We need the plate that carries a small classroom gripper on its robot. Pupils should see the gears through it. Measure from the servo shaft: x to the rear, y towards the second jaw's pivot.

- Servo: case 12.2 x 23 mm, centred at y 5.4, passing up through the plate. Its tabs lie underneath, with M2 holes 28 mm apart about the same centre.
- Posts below, M3, 4.7 mm across flats: at y 33.5 and y -22, both at x 0.
- An 11 mm spacer stands on the plate at y 33.5. Its top must be 13 mm above the tabs.
- Robot bracket: seven M4 holes at x 22, from y -22.5 at 9.2 mm pitch, in a lip from x 17 to 27.
- A finger sweeps past at plate level, 28.5 mm from the shaft, from straight ahead to 62.5 degrees towards -y.

Bending at the bracket reaches 0.11 N m; servo torque reaches 0.147 N m. Dry rooms. 1,000 a year, no tooling.

Everything here lies in one plane, so I cut the plate from clear acrylic sheet by laser, which needs no tool and keeps the gears in view. The 13 mm height less the 11 mm spacer leaves 2 mm of sheet.

The outline is 66 x 35 mm. Its front corner on the finger's side, rounded to 2 mm, reaches 27.2 mm from the shaft and clears the sweeping finger by at least 1.3 mm. The rear edge is flush with the bracket lip, 5 mm behind the M4 row.

The servo window is 12.6 x 23.4 mm, 0.2 mm clear on each side. That leaves 1.2 mm of acrylic between it and each 2.2 mm tab hole, the thinnest place. The servo's torque puts 0.147 / 0.028 = 5.3 N on each tab screw.

The seven 4.5 mm holes leave 34.5 mm of the width, a section modulus of 23 mm³. At 0.11 N m that gives 4.8 MPa, low for acrylic. The posts get 3.2 mm holes.

CAD program (build123d, mm):

```python
"""Upper base plate. The origin is midway between the servo shaft and the second jaw's pivot, so the shaft is at y -16.75."""

from build123d import *

SHEET = 2                   # extruded acrylic, 1.8 to 2.2 (ISO 7823-2)
M3_HOLE = 3.2
M2_HOLE = 2.2
CENTRES = 33.5              # between the two pivots
PIVOT_Y = CENTRES / 2
BASE_FRONT, BASE_LENGTH, BASE_RADIUS = -8, 66, 2
BASE_END = PIVOT_Y + 6
UPPER_WIDTH = 35
CORNER_Y = -PIVOT_Y - 22
MOUNT_HOLES, MOUNT_HOLE, MOUNT_PITCH = 7, 4.5, 9.2      # clearance for M4
MOUNT_FROM_REAR, MOUNT_FROM_END = 5, 4
WINDOW_PLAY = 0.2           # a side, round the servo
SERVO_LENGTH = 23
SERVO_WIDTH = 12.2
SERVO_EDGE = 0.6
SERVO_MIDDLE = 5.4          # from the shaft to the middle of the case
TAB_PITCH = 28
SERVO_Y = -PIVOT_Y + SERVO_MIDDLE
BASE_Y = BASE_END - BASE_LENGTH / 2

with BuildPart() as plate:
    with BuildSketch():
        with Locations((BASE_FRONT + UPPER_WIDTH / 2, BASE_Y)):
            RectangleRounded(UPPER_WIDTH, BASE_LENGTH, BASE_RADIUS)
        with Locations((0, SERVO_Y)):                   # bay for an SG90 servo
            RectangleRounded(SERVO_WIDTH + 2 * WINDOW_PLAY, SERVO_LENGTH + 2 * WINDOW_PLAY, SERVO_EDGE, mode=Mode.SUBTRACT)
    extrude(amount=SHEET)
    with Locations((0, SERVO_Y)), GridLocations(0, TAB_PITCH, 1, 2):
        Hole(M2_HOLE / 2)
    with Locations((0, PIVOT_Y), (0, CORNER_Y)):
        Hole(M3_HOLE / 2)
    with Locations((BASE_FRONT + UPPER_WIDTH - MOUNT_FROM_REAR, BASE_END - BASE_LENGTH + MOUNT_FROM_END)):
        with GridLocations(0, MOUNT_PITCH, 1, MOUNT_HOLES, align=Align.MIN):
            Hole(MOUNT_HOLE / 2)

result = plate.part
```
